A wind turbine's head turns about a fixed, hollow, upright shaft. Heights are from the mast's top face.

- A steel flange, 8 mm thick with a 40 mm bore, lies on that face and carries the shaft.
- The shaft must reach 35 mm down the mast's bore, to hold the head until it is bolted. This bore is 40 mm wide for the top 6 mm and 50.3 mm below.
- Two 6207 bearings (35 x 72 x 17) start at 55 and 79, with a circlip above at 96.
- An earth ring, 31 mm bore and 34 outside, sits from 111 to 121, under a sprung wiper.
- A 28 mm insulating sleeve stands in the top, from 99 up.
- An M32 x 1.5 socket with 10 mm of thread closes the bottom. Its leads coil inside, about 24 mm across.

The worst load is 500 N sideways at 161 together with a 140 N m tilting moment. Condensed water must get out above the socket. Expect -20 to +40 °C. Make 1,500 a year.

The most stressed place is the shoulder under the lower bearing. There the moment is 500 N x 106 mm + 140 N m = 193 N m. With 35 mm outside and a 26.4 mm bore for the leads, that gives 193 N m / 2,850 mm³ = 68 MPa, comfortable for S355. I turn the shaft from thick drawn tube.

Below the bearings it is 42.4 mm across. This forms their shoulder and rests on the flange, where it is welded all round. A 39.8 mm spigot centres it in the flange. The pilot below is 39.5 mm, with a tapered tip to find the mast's bore.

The bearing seat is 0.016 mm oversize for a press fit. The sleeve's socket stops at 99, just above the circlip's groove, so the two don't thin the same wall. An M3 screw locks the sleeve.

The earth ring presses onto a 31.05 mm seat. The neck below is 33 mm, 0.5 mm under the ring's track, so the wiper touches only the ring. Above the socket's thread, a relief with a 2 mm hole drains the pilot. Zinc plating follows welding.

The model, in FreeCAD:

```python
"""Yaw shaft. Its origin lies on the rotor's axis, 161 mm above the mast's top face; z points up."""

import math
import FreeCAD as App
import Part
from FreeCAD import Vector

BEARING_FIT = 0.016
GLUE = 0.1
WELD_FIT, TUBE_FIT = 0.2, 0.5
DEBURR = 0.3
LEAD_IN = 1
SHOULDER_R = 0.8
FLANGE_T = 8
FLANGE_BORE = 40
HEAD_RISE = 161
YAW_BEARING = (35, 72, 17)
YAW_CLIP = (33, 41, 1.5, 1.6)
YAW_D = 42.4
YAW_BORE = 26.4
PILOT_D, PILOT_L, PILOT_LEAD = FLANGE_BORE - TUBE_FIT, 35, 1.5  # it enters the mast and holds the head until the bolts are in
YAW_SEAT_H, YAW_SPACER_L, YAW_SEAT_END_H, YAW_TOP_H = -106, 7, -59, -40
YAW_FOOT_H, YAW_SHOULDER_H = -HEAD_RISE - PILOT_L, FLANGE_T - HEAD_RISE
YAW_UPPER_H = YAW_SEAT_H + YAW_BEARING[2] + YAW_SPACER_L
YAW_CLIP_H = YAW_UPPER_H + YAW_BEARING[2]
SOCKET_THREAD = 32
PILOT_THREAD_L, PILOT_RELIEF_D, PILOT_RELIEF_W, PILOT_DRAIN_D = 11, 32.5, 4, 2
PILOT_RELIEF_H = YAW_FOOT_H + PILOT_THREAD_L
PILOT_DRAIN_H = PILOT_RELIEF_H + PILOT_RELIEF_W / 2
RING_D = 34
RING_L = 10
RING_SPACER_D = RING_D - 1  # the neck's diameter, under the earth ring's track, so that it can't lift the wiper
EARTH_RING_BORE, EARTH_RING_FIT, EARTH_RING_H = 31, 0.05, YAW_TOP_H - RING_L
SLEEVE_D = 28
SLEEVE_SINK = 22
SLEEVE_THREAD = 3
SLEEVE_SCREW_H = EARTH_RING_H - 4.5


def polyline(corners):
    """Edges through corners (radius, z) in the XZ plane."""
    return Part.makePolygon([Vector(r, 0, z) for r, z in corners]).Edges


pilot, spigot, seat = PILOT_D / 2, (FLANGE_BORE - WELD_FIT) / 2, (YAW_BEARING[0] + BEARING_FIT) / 2
neck, ring, socket, sink = RING_SPACER_D / 2, (EARTH_RING_BORE + EARTH_RING_FIT) / 2, (SLEEVE_D + GLUE) / 2, YAW_TOP_H - SLEEVE_SINK

lower = polyline([
    # Pilot, and the spigot in the flange
    (YAW_BORE / 2, YAW_FOOT_H), (pilot - PILOT_LEAD, YAW_FOOT_H), (pilot, YAW_FOOT_H + 2 * PILOT_LEAD), (pilot, -HEAD_RISE),
    (spigot, LEAD_IN - HEAD_RISE), (spigot, YAW_SHOULDER_H), (YAW_D / 2, YAW_SHOULDER_H),
    (YAW_D / 2, YAW_SEAT_H), (seat + SHOULDER_R, YAW_SEAT_H),
])
bend = SHOULDER_R * (1 - math.sqrt(0.5))
shoulder = Part.Arc(
    Vector(seat + SHOULDER_R, 0, YAW_SEAT_H),
    Vector(seat + bend, 0, YAW_SEAT_H + bend),
    Vector(seat, 0, YAW_SEAT_H + SHOULDER_R),
).toShape()
upper = polyline([
    # Seats of the two 6207 bearings and the earth ring
    (seat, YAW_SEAT_H + SHOULDER_R), (seat, YAW_SEAT_END_H - LEAD_IN), (neck, YAW_SEAT_END_H + LEAD_IN),
    (neck, EARTH_RING_H), (ring, EARTH_RING_H), (ring, YAW_TOP_H - LEAD_IN), (ring - DEBURR, YAW_TOP_H),
    # Socket of the sleeve
    (socket + DEBURR, YAW_TOP_H), (socket, YAW_TOP_H - DEBURR), (socket, sink), (YAW_BORE / 2, sink),
    (YAW_BORE / 2, YAW_FOOT_H),
])
section = Part.Face(Part.Wire(lower + [shoulder] + upper))
shaft = section.revolve(Vector(0, 0, 0), Vector(0, 0, 1), 360)

# EN 60423 thread of the head's socket, with a relief that a small hole drains
shaft = shaft.cut(Part.makeCylinder(SOCKET_THREAD / 2, PILOT_THREAD_L, Vector(0, 0, YAW_FOOT_H)))
shaft = shaft.cut(Part.makeCylinder(PILOT_RELIEF_D / 2, PILOT_RELIEF_W, Vector(0, 0, PILOT_RELIEF_H)))

clip_base = Vector(0, 0, YAW_CLIP_H)
groove = Part.makeCylinder(YAW_D / 2, YAW_CLIP[3], clip_base).cut(Part.makeCylinder(YAW_CLIP[0] / 2, YAW_CLIP[3], clip_base))
shaft = shaft.cut(groove)

for d, height in ((SLEEVE_THREAD, SLEEVE_SCREW_H), (PILOT_DRAIN_D, PILOT_DRAIN_H)):
    shaft = shaft.cut(Part.makeCylinder(d / 2, YAW_D, Vector(0, 0, height), Vector(1, 0, 0)))

result = shaft
Part.show(result)
```
